Middle body of a submersible filter head: pump chamber below, potted motor above. Datum: oval centre, z from the filter's base, glass at +y.

- Canister: 82 × 42 mm, collar 1.4 mm thick, 7 mm deep; windows 13 × 2.6 mm at x 0, z 167.1. Hand release.
- Impeller: Ø23, x 18.5, z 171.2–176.5, rises 0.6.
- Motor well: ABS mouth, weld Ø14.2, x 18.5, z 178.5.
- Pump cover: 76 × 36 mm, z 169–170.5; hooks 6 mm wide at x ±35.2.
- Outlet at x −20: Ø12 spigot to z 208, 12 × 1.5 O-ring; or a Ø12 pipe, stopped at z 207.
- Flow valve: Ø10.2 stem toward +y at x −20, z 185.5; 6 mm arm swings 90°, 20 N at 30 mm.
- Top cover: seam z 215; four Ø6.4 snaps at x ±17.5.
- Air: Ø4.2 nipple at (31, 6.7) down to a Ø3.75 socket at z 170.5.
- Cord grommet: 9 mm wide, (−3.5, 18.5, 213), 30° aslant.
- 60,000 yearly.

One ABS moulding carries everything, so pump, riser and motor stay in line. ABS also welds to the motor's well. The mould's halves meet on the deck, and each side has a slide.

The deck is 1.7 mm thick. Under it the pump chamber is 24.6 mm across, leaving 0.8 mm round the impeller. A duct widens from 12 to about 13 mm on its way to the 14 mm riser, to slow the water.

The pump cover seats on a 0.6 mm ledge. The skirt's catches have a 17° ramp for pushing the canister on and a 35° ramp for pulling it off.

The riser's neck narrows to 12.3 mm for spigot or pipe, and two ribs stop the pipe at z 207. A collar round the valve has ends that stop the arm about 10 mm from its axis. The collar then takes about 20 × 30 / 10 = 60 N, and the vane is not twisted. A moulded standpipe leads the air past the motor.

The part in CadQuery (millimetres):

```python
"""Head shell."""

import math
import cadquery as cq

HEIGHT = 230
HALF_L, HALF_W, END_R = 41, 21, 17  # the oval section, at the canister's rim
RIM, RIM_LOW, RIM_R = 171.5, 169.5, 470  # the rim sweeps up from the outlet end
DRAFT, FINE_DRAFT, CORNER, PLAY = 0.6, 0.5, 0.5, 0.15
GATE_ROOM = 0.5  # for the vestige of a gate on a face that fits
CAN_DRAFT = 0.8
COLLAR_WALL = 1.4
COLLAR = 7
DIVIDER_TOP = 163.2
CATCH_W, CATCH_Z, CATCH, CATCH_RAMP = 12, (165.8, 168.4), 0.35, 35
SEAM, SEAM_INSET, HEAD_WALL = 215, 0.75, 1.5
PANEL_W, PANEL_Z, PANEL_DEPTH = 14.6, (174, 200.5), 0.6
SNAP_X, SNAP_D, SNAP_GAP, SNAP_BAR, TAB_W, TAB_INSET = 17.5, 6.4, 0.5, 1.5, 8, 1.8
GROOVE_Z, GROOVE_STEP, GROOVE_W, GROOVE_X = 180.3, 194, (5.2, 7), 38.3
PUMP_X, CHAMBER_R, DUCT_W, VOLUTE_WALL = 18.5, 12.3, 12, 1.3
PLATE, CHAMBER, DECK, DECK_TOP = 169, 170.5, 177.5, 179.2
PLATE_INSET, LEDGE, SNUG = 3, 0.6, 0.05  # the pump cover seats on a ledge; gaps that part raw from clean water are snug
HOOK_X = 35.2
HOOK_W = 6
WELL_WALL = 1.1
WELL_FOOT, WELL_SEAM = 178.5, 14.2  # height and diameter of the well's weld to the deck
CORD_AT = (-3.5, 18.5, 213)
GROMMET_W = 9
CORD_ANGLE = 30  # the cord leaves aslant, to find room between the head and the tank's glass
OUTLET_X = -20
SPIGOT_D = 12
SPIGOT_BORE = 10
RISER_D = 17.4
RISER_BORE = 14
PIPE_STOP = 207
NECK_Z = (210.5, 218.5)
RISER_TOP = 220.6
VALVE_Z = 185.5
STEM_D = 10.2
RING_Y = 9.4
FIN_Y = 13.9
LEVER_Y = 20.5
LEVER_W = 6
LEVER_T = 3
SWING, STOP_R, TICKS, TICK_R = 90, (9, 11), 5, (14, 18)  # the lever swings evenly about the level, past the head's end
AIR_AT = (31, 6.7)
AIR_BORE = 1.8
NIPPLE_ROOT = 209.2
NIPPLE_D = 4.2
STANDPIPE_D = 6.8
DIP_D = 3.7
JET_Z = 167.8
VALVE = cq.Location(cq.Plane((OUTLET_X, 0, VALVE_Z), xDir=(-1, 0, 0), normal=(0, 1, 0)))
CORD = cq.Location(CORD_AT, (0, 0, 1), CORD_ANGLE)
JET_RUN = math.hypot(AIR_AT[0] - PUMP_X, AIR_AT[1])
JET_ANGLE = math.degrees(math.atan2(AIR_AT[1], AIR_AT[0] - PUMP_X))
JET = cq.Location((PUMP_X, 0, JET_Z), (0, 0, 1), JET_ANGLE)
COVER_GATE = cq.Location((HALF_L - END_R, 0, 0), (0, 0, 1), JET_ANGLE - 90) * cq.Location((END_R - PLATE_INSET - GATE_ROOM, 0, 0))
SIDE_R = ((HALF_L - END_R) ** 2 + HALF_W**2 - END_R**2) / (2 * (HALF_W - END_R))
SIDES = (1, -1)


def rise(length, angle):
    return length * math.tan(math.radians(angle))


def can_inset(z):
    return rise(RIM - z, CAN_DRAFT)


def turn(angle):
    return cq.Location((0, 0, 0), (0, 0, 1), angle)


def placed(body, where):
    return cq.Workplane(obj=body.val().moved(where))


def oval(inset, z):
    """The body's section: two flat arcs and two round ends."""
    k = (SIDE_R - inset) / (SIDE_R - END_R)
    x, y = (HALF_L - END_R) * k, (SIDE_R - HALF_W) * (k - 1)
    return (
        cq.Workplane(origin=(0, 0, z))
        .moveTo(x, -y)
        .threePointArc((HALF_L - inset, 0), (x, y))
        .threePointArc((0, HALF_W - inset), (-x, y))
        .threePointArc((inset - HALF_L, 0), (-x, -y))
        .threePointArc((0, inset - HALF_W), (x, -y))
        .wire()
        .val()
    )


def tapered(inset, z0, z1, angle=DRAFT):
    """An oval drawn from z0 to z1, its walls leaning in toward z1."""
    ends = [oval(inset, z0), oval(inset + rise(abs(z1 - z0), angle), z1)]
    return cq.Workplane(obj=cq.Solid.makeLoft(ends, True))


def slab(length, width, z0, z1, at=(0, 0), angle=DRAFT):
    """A rectangle drawn from z0 to z1, its walls leaning in toward z1."""
    less = 2 * rise(abs(z1 - z0), angle)
    return (
        cq.Workplane(origin=(at[0], at[1], z0))
        .rect(length, width)
        .workplane(offset=z1 - z0)
        .rect(length - less, width - less)
        .loft(ruled=True)
    )


def box(x, y, z):
    """A block between pairs of limits."""
    return cq.Workplane(origin=(x[0], y[0], z[0])).box(x[1] - x[0], y[1] - y[0], z[1] - z[0], centered=False)


def post(d, z0, z1, at=(0, 0), angle=DRAFT):
    """A round post or hole, d across at z0."""
    length = abs(z1 - z0)
    direction = cq.Vector(0, 0, math.copysign(1, z1 - z0))
    return cq.Workplane(obj=cq.Solid.makeCone(d / 2, d / 2 - rise(length, angle), length, cq.Vector(at[0], at[1], z0), direction))


def arch(width, z0, z1, x=0, y=0):
    """Square at z0 and round at z1."""
    left, right, centre = x - width / 2, x + width / 2, z1 - math.copysign(width / 2, z1 - z0)
    return (
        cq.Workplane("XZ", origin=(0, y, 0))
        .moveTo(left, z0)
        .lineTo(right, z0)
        .lineTo(right, centre)
        .threePointArc((x, z1), (left, centre))
        .close()
    )


def both(feature):
    """A feature of one side, and its twin half a turn round."""
    return feature.union(feature.rotate((0, 0, 0), (0, 0, 1), 180))


def can_body(inset, z0, z1):
    """The canister's taper, so far inside its outer face."""
    return tapered(inset + can_inset(z1), z1, z0, CAN_DRAFT)


def head_body(inset, z0, z1):
    """The head's taper, so far inside its outer face."""
    return tapered(inset + SEAM_INSET - rise(SEAM - z0, DRAFT), z0, z1)


def skirt_body(inset, z0, z1):
    """The taper inside the head's skirt, so far inside the pump cover's edge."""
    return tapered(PLATE_INSET + inset - rise(PLATE - z0, DRAFT), z0, z1)


def above_rim(drop=0):
    return cq.Workplane("XZ", origin=(-HALF_L, 100, RIM_LOW + RIM_R)).circle(RIM_R + drop).extrude(200)


def volute(grow, z0, z1):
    # Impeller chamber, widening duct and foot of the riser
    r = RISER_BORE / 2 + 0.2 + grow
    w = DUCT_W / 2 + grow
    base = cq.Plane((0, 0, z0), xDir=(1, 0, 0), normal=(0, 0, math.copysign(1, z1 - z0)))
    duct = (
        cq.Workplane(base)
        .polyline([(OUTLET_X + 2, 0.5 - r), (PUMP_X - 8, -w), (PUMP_X - 8, w), (OUTLET_X + 2, r - 0.5)])
        .close()
        .extrude(abs(z1 - z0), taper=DRAFT)
    )
    body = post(2 * (CHAMBER_R + grow), z0, z1, (PUMP_X, 0)).union(duct).union(post(2 * r, z0, z1, (OUTLET_X, 0)))
    if grow:
        body = body.union(post(2 * (0.9 + grow), z0, z1, AIR_AT))
    return body


def snap_places():
    return [(x * SNAP_X, y) for x in SIDES for y in SIDES]


def gate_flat(inset, z0, z1):
    """What lies beyond the flat on the pump cover's edge, taken so far inside it; the ledge follows it."""
    return placed(slab(4, 12, z0, z1, (2 - inset, 0), -DRAFT), COVER_GATE)


def skirt_room():
    upper = skirt_body(LEDGE, CHAMBER, DECK).faces(">Z").edges().fillet(CORNER)
    return skirt_body(-SNUG, DIVIDER_TOP - 5, CHAMBER).union(upper.cut(gate_flat(LEDGE, CHAMBER, DECK)))


def motor_room():
    room = tapered(SEAM_INSET + HEAD_WALL, SEAM, DECK_TOP, FINE_DRAFT).faces("<Z").edges().fillet(CORNER)
    # Rebates for the cover's tabs
    rebate = tapered(TAB_INSET - 0.1, SEAM, SEAM - 4.3)
    for x in (SNAP_X, -SNAP_X):
        room = room.union(rebate.intersect(box((x - TAB_W / 2 - PLAY, x + TAB_W / 2 + PLAY), (-30, 30), (DECK, SEAM))))
    return room


def standpipe_bore():
    top = NIPPLE_ROOT - 0.3
    return post(NIPPLE_D + SNUG, top, DECK_TOP, AIR_AT, FINE_DRAFT).union(post(NIPPLE_D + 1.1, top, top - 1, AIR_AT, 30))


def valve_bore():
    """It widens outward, so that the O-ring is led in unharmed."""
    r = STEM_D / 2 + PLAY
    return (
        cq.Workplane(origin=(OUTLET_X, 0, VALVE_Z))
        .polyline([(0, 0), (r, 0), (r, RING_Y + 2), (r + 0.5, RING_Y + 3.2), (r + 0.5, 45), (0, 45)])
        .close()
        .revolve(360, (0, 0, 0), (0, 1, 0))
    )


def well_hole():
    """In the deck: a step locates the well's mouth, which is welded to the ledge below it."""
    return post(WELL_SEAM + WELL_WALL, DECK_TOP, WELL_FOOT, (PUMP_X, 0)).union(
        post(WELL_SEAM - WELL_WALL + 0.2, WELL_FOOT, DECK, (PUMP_X, 0))
    )


def cord_notch():
    half = GROMMET_W / 2
    notch = arch(2 * half, half, -half, y=20).extrude(40)
    return placed(notch, CORD).intersect(box((-30, 30), (14, 25), (DECK, HEIGHT)))


def make_shell():
    outlet = (OUTLET_X, 0)
    shell = head_body(0, DIVIDER_TOP, SEAM).intersect(above_rim())
    shell = shell.faces(">Z").edges().chamfer(0.3)
    shell = shell.union(can_body(COLLAR_WALL + PLAY, DIVIDER_TOP - 5, DECK).intersect(above_rim(COLLAR)))

    # A collar on the back, whose ends stop the flow lever
    y0, y1 = LEVER_Y - 4.5, LEVER_Y + LEVER_T
    middle = 15 - LEVER_W / 2
    collar = (
        post(2 * STOP_R[1], y0, y1, angle=FINE_DRAFT)
        .cut(post(2 * STOP_R[0], y0, y1, angle=-FINE_DRAFT))
        .cut(placed(slab(30, 30, y0, y1, (middle, middle), -FINE_DRAFT), turn(-SWING / 2)))
    )
    shell = shell.union(placed(collar, VALVE))
    shell = shell.cut(skirt_room()).cut(motor_room())

    # Groove down the end, narrower at its foot
    groove = (
        cq.Workplane(origin=(GROOVE_X + 1.3, 0, DECK_TOP))
        .sketch()
        .rect(6, GROOVE_W[1] + 2.8)
        .vertices()
        .fillet(1)
        .finalize()
        .extrude(SEAM - DECK_TOP, taper=FINE_DRAFT)
    )
    shell = shell.union(groove.intersect(head_body(1, DECK, SEAM)))
    for width, z in zip(GROOVE_W, (GROOVE_Z, GROOVE_STEP)):
        shell = shell.cut(slab(8, width + 0.4, SEAM, z, (GROOVE_X + 4, 0)))

    # Arched panel, and the canister's catch with a ramp each way, on each side
    outlines = [
        arch(PANEL_W + 1.8 - 2 * d, PANEL_Z[0] - 0.9 + d, PANEL_Z[1] + 0.9 - d, y=y).val()
        for d, y in ((0, -HALF_W), (rise(2, 50), 2 - HALF_W))
    ]
    panel = cq.Workplane(obj=cq.Solid.makeLoft(outlines, True))
    shell = shell.cut(both(panel.cut(head_body(PANEL_DEPTH, RIM, SEAM))))
    crest, z = COLLAR_WALL + can_inset(CATCH_Z[1]) - CATCH, CATCH_Z[1] - CATCH / rise(1, CATCH_RAMP)
    catch = tapered(crest, z, CATCH_Z[0], 17).union(tapered(crest, z, z + 1, CATCH_RAMP))
    shell = shell.union(both(catch.intersect(box((-CATCH_W / 2, CATCH_W / 2), (HALF_W - 2.5, HALF_W), (DIVIDER_TOP, RIM)))))

    # Windows of the round snap points
    for x, s in snap_places():
        window = cq.Workplane("XZ", origin=(x, 16.5 * s, SEAM)).circle(SNAP_D / 2).extrude(-8.5 * s)
        shell = shell.cut(window.intersect(box((-30, 30), (-30, 30), (DECK, SEAM - SNAP_BAR))))
    # The grooves round the four snap points
    for x, s in snap_places():
        ring = cq.Workplane("XZ", origin=(x, 15 * s, SEAM)).circle(SNAP_D / 2).circle(SNAP_D / 2 - SNAP_GAP).extrude(-10 * s)
        shell = shell.cut(ring.cut(head_body(0.25, SEAM - 5, SEAM + 5)))

    # Volute under the deck, with holes for the motor's well and the pump cover's hooks
    shell = shell.union(volute(VOLUTE_WALL, DECK, CHAMBER))
    shell = shell.cut(volute(0, CHAMBER, DECK)).cut(well_hole())
    shell = shell.cut(both(box((HOOK_X - 2.1, HOOK_X + PLAY), (-HOOK_W / 2 - 0.2, HOOK_W / 2 + 0.2), (DECK, DECK_TOP))))

    # Riser with the regulator's boss, a neck for the deflector and a seat for a 12 x 1.5 O-ring
    shell = shell.union(post(RISER_D, DECK_TOP, RISER_TOP, outlet, FINE_DRAFT))
    r = STEM_D / 2 + 1.7
    boss = arch(2 * r, DECK, VALVE_Z + r, OUTLET_X).extrude(-FIN_Y)
    shell = shell.union(boss.intersect(slab(2 * r + 0.02, 2 * (FIN_Y - 1.2), DECK_TOP, VALVE_Z + 10, outlet)))
    shell = (
        shell.cut(post(RISER_BORE, DECK, NECK_Z[0], outlet))
        .cut(valve_bore())
        .cut(post(SPIGOT_D + 0.3, NECK_Z[0], NECK_Z[1], outlet, -FINE_DRAFT))
        .cut(post(SPIGOT_D + 2.5, NECK_Z[1], RISER_TOP, outlet))
    )

    # Two ribs stop a pipe that is pushed in
    ribs = slab(1.2, RISER_BORE + 1, PIPE_STOP, PIPE_STOP - 8, outlet)
    shell = shell.union(ribs.cut(post(SPIGOT_BORE, PIPE_STOP, PIPE_STOP - 8, outlet, -15)))
    # Slots run down the riser's neck to the pipe stops
    shell = shell.cut(slab(1.3, RISER_BORE - 0.2, PIPE_STOP, RISER_TOP, outlet, -FINE_DRAFT))

    # Flow scale on the round end, beside the lever
    for k in range(TICKS):
        tick = placed(box(TICK_R, (-0.35, 0.35), (5, 25)), VALVE * turn(SWING * (k / (TICKS - 1) - 0.5)))
        shell = shell.cut(tick.cut(head_body(0.3, RIM, SEAM)))

    # Standpipe for the air; it dips into the pump cover, where its half-open end faces the jet
    shell = shell.union(post(STANDPIPE_D, NIPPLE_ROOT - 0.3, DECK_TOP, AIR_AT, -FINE_DRAFT))
    shell = shell.union(post(DIP_D, CHAMBER, JET_Z - 1.6, AIR_AT, FINE_DRAFT))
    shell = shell.cut(standpipe_bore()).cut(post(AIR_BORE - 0.2, DECK_TOP, JET_Z - 1.6, AIR_AT, -FINE_DRAFT))
    shell = shell.cut(placed(box((0, JET_RUN), (-3, 3), (-2, AIR_BORE / 2)), JET))

    # Notch for the cord's grommet
    return shell.cut(cord_notch())


result = make_shell()
```
